Background: a grinding spindle floats on air at up to 4,000 rpm. The part wanted is the lower half of its thrust bearing, under a hardened steel collar.

Heights are from the collar's lower face:

- Collar 200 across, on a shaft of 79.97. Working air gap: 0.012.
- Four holes of 4 through the collar, on a circle of 90, bring down air from the bearings above. It must get away downward, along the shaft.
- A spacer ring, 240 outside and 202 inside, sits on the part and sets that gap. Six M8 screws on a circle of 222 come from below.
- Air at 0.54 MPa arrives from above through a hole of 6 on radius 111, midway between two screws.
- A separate ring, 142.9 x 121.1 and 6 high, is available to close an air chamber from below.
- Worst load: full pressure over the face, 0.54 x 24,200 mm² = 13 kN.
- If the air fails, the faces may touch while turning.
- The wheel's mount begins 38 below. A guard with a bore of 243 must pass over the part.
- 60 a year.

A gap of 0.012 leaves no room for error, so bearing surface and spacer seat are one plane, lapped together. The spacer's thickness then sets the gap.

CuSn12 is chosen because bronze runs on hardened steel without seizing if the air fails. The plate is turned from cast tube, then milled, drilled and lapped.

Air enters a blind hole, crosses through a radial drilling, plugged at the rim, and fills a ring chamber 7 wide. From there 12 jets of 0.4, on a circle of 132, feed the face. Each jet is only about 1.2 long, at the end of a drilling of 3, because so fine a drill can't go deep. The chamber is cut from below, and the separate ring is bonded in to close it.

The plate is 30 thick, which leaves 8 above the wheel's mount. Its rim is 21 thick, stepped for the screw heads. Each of the six screws takes 13 / 6 = 2.2 kN. The bore of 80.3 leaves a narrow slit round the shaft. Above it, a recess 96 across and 2 deep keeps the face clear of the collar's four holes, and leads their air to the slit.

The part in OpenSCAD (millimetres):

```openscad
// Thrust plate. Heights count upward from the grinding wheel's working face; the collar's lower face is at 90.

$fn = 96;
FINE = 360;  // facets of the large turned faces
eps = 0.01;

THRUST_GAP = 0.012;
JOURNAL = 80;
COLLAR = [90, 110];  // thrust collar of the shaft
THRUST_D = 240;
THRUST_CIRCLE = 222;
THRUST_BORE = 96;
AIR_LINE = -30;  // the bearing air runs down a gallery on this side, across lapped joints
SCREW_CLEAR = 9;  // M8
SCREW_LENGTH = 70;
SCREW_COUNT = 6;

// circle of the jets on each side of the collar; heights of the lower ones' feed and of their plate
THRUST_JETS = 132;
THRUST_FEED = 78;
THRUST_FOOT = 60;

// each jet lies at the end of a wider drilling from a ring groove
JET = 0.4;
JET_LENGTH = 2;
JET_FEED = 3;
PLENUM = 7;
FACE_JETS = 12;

PLUG_D = 6;
PLUG_LENGTH = 8;

face = COLLAR[0] - THRUST_GAP;

module bore(d, z0, z1) {
    translate([0, 0, z0]) cylinder(d = d, h = z1 - z0);
}

module ring(d, count, z = 0, start = 0) {
    for (k = [0 : count - 1])
        rotate([0, 0, start + 360 * k / count])
            translate([d / 2, 0, z])
                children();
}

// Revolves corners [diameter, z] about z.
module turned(points) {
    rotate_extrude() polygon([for (p = points) [p[0] / 2, p[1]]]);
}

module ring_groove(d, width, z0, z1) {
    turned([[d - width, z0], [d + width, z0], [d + width, z1], [d - width, z1]], $fn = FINE);
}

// A jet that opens in the face z = 0, fed from so deep below.
module jet(depth) {
    mirror([0, 0, 1]) {
        bore(JET, -1, JET_LENGTH);
        turned([[0, JET_LENGTH - 0.9], [JET_FEED, JET_LENGTH], [JET_FEED, depth], [0, depth]]);
    }
}

// Drilling from the gallery to the plenum, plugged with a set screw in sealant.
module cross_feed(depth) {
    rotate([0, 0, AIR_LINE])
        translate([THRUST_D / 2 - 0.5, 0, THRUST_FEED])
            rotate([0, 90, 0]) {
                bore(5, -depth, 0);
                bore(PLUG_D, -PLUG_LENGTH - 7, 2);
            }
}

difference() {
    turned([
        [JOURNAL + 0.3, THRUST_FOOT],
        [THRUST_CIRCLE - 15, THRUST_FOOT],
        [THRUST_CIRCLE - 15, THRUST_FOOT + 9],
        [THRUST_D - 2, THRUST_FOOT + 9],
        [THRUST_D, THRUST_FOOT + 10],
        [THRUST_D, face],
        [THRUST_BORE, face],
        [THRUST_BORE, COLLAR[0] - 2],
        [JOURNAL + 0.3, COLLAR[0] - 2]
    ], $fn = FINE);

    ring_groove(THRUST_JETS, PLENUM + 4, THRUST_FOOT - eps, THRUST_FOOT + 6);
    ring_groove(THRUST_JETS, PLENUM, THRUST_FOOT - 2 * eps, THRUST_FEED + 3);

    ring(THRUST_JETS, FACE_JETS, face, 15) jet(10);

    // outer gallery
    rotate([0, 0, AIR_LINE])
        translate([THRUST_CIRCLE / 2, 0, 0])
            bore(6, THRUST_FEED - 4.5, COLLAR[0]);

    cross_feed((THRUST_D - THRUST_JETS) / 2 - 2);

    // clearance holes for the thrust screws
    ring(THRUST_CIRCLE, SCREW_COUNT, THRUST_FOOT + 9) bore(SCREW_CLEAR, -eps, SCREW_LENGTH);
}
```
